- Decorative plate in the middle of a toy robot's chest; it should look like riveted bright metal.
- Seat: a flat field, 34.8 mm wide and 17.8 high, on a wall 1.3 mm thick.
- Two 3 mm holes go through that wall, 4 mm left and right of the field's centre, at mid height.
- Nothing stands in front of it.
- It carries no load but a child's fingers and the knocks of a 0.9 m fall. It must not work loose or turn.
- Needed: 100,000 a year, for indoor use.

The look of metal decides the material: ABS, which plates well, injection moulded and then chromed. At this volume the rivets cost nothing extra when they are moulded in.

The plate is 27 × 12.5 mm, so about 4 mm of the field shows at each end and 2.6 mm above and below. It is 1.3 mm thick, with 2 mm corners and edges that lean 8 degrees; they catch the light and release from the mould. Ten small cones stand in two rows along the long edges and one more at each end, 0.7 mm proud.

Two pegs on the back place the plate and keep it from turning. They are 2.84 mm across, which leaves 0.16 mm in the 3 mm holes for plating and cement, and 2.8 mm long, so they pass right through the 1.3 mm wall. Plate, rivets and pegs all draw in one direction.

Solid pegs would spoil the look of metal: they would be more than twice as thick as the plate, so the face would sink over them, and chrome shows every dent. Each peg therefore has a 1.5 mm hole from its end up to the plate's back, 2.8 mm deep; that leaves a wall of 0.67 mm, about half the plate's thickness.

The model, in CadQuery:

```python
"""Chest panel."""

import cadquery as cq

BOND = 0.08
PEG_D = 3
PEG_CORE_D = 1.5  # leaves a wall of about half the plate's thickness, so that the face doesn't sink
RIVET_D = 2
PANEL = (27, 12.5, 1.3)
PANEL_PEG_X = 4

wide, high, thick = PANEL
outline = cq.Sketch().rect(wide, high).vertices().fillet(2)
panel = cq.Workplane("XY").placeSketch(outline).extrude(thick, taper=8)

rivet = cq.Solid.makeCone(RIVET_D / 2, 0.4, 1.4)
rivet_plane = cq.Workplane("XY", origin=(0, 0, thick - 1.4 / 2))
panel = panel.union(rivet_plane.rarray(wide / 5 - 0.2, high - 3.4, 5, 2).eachpoint(rivet, True))
panel = panel.union(rivet_plane.rarray(wide - 3.6, 1, 2, 1).eachpoint(rivet, True))

pegs = (
    cq.Workplane("XY")
    .rarray(2 * PANEL_PEG_X, 1, 2, 1)
    .circle(PEG_D / 2 - BOND)
    .circle(PEG_CORE_D / 2)
    .extrude(-2.8)
)
panel = panel.union(pegs)

result = panel
```
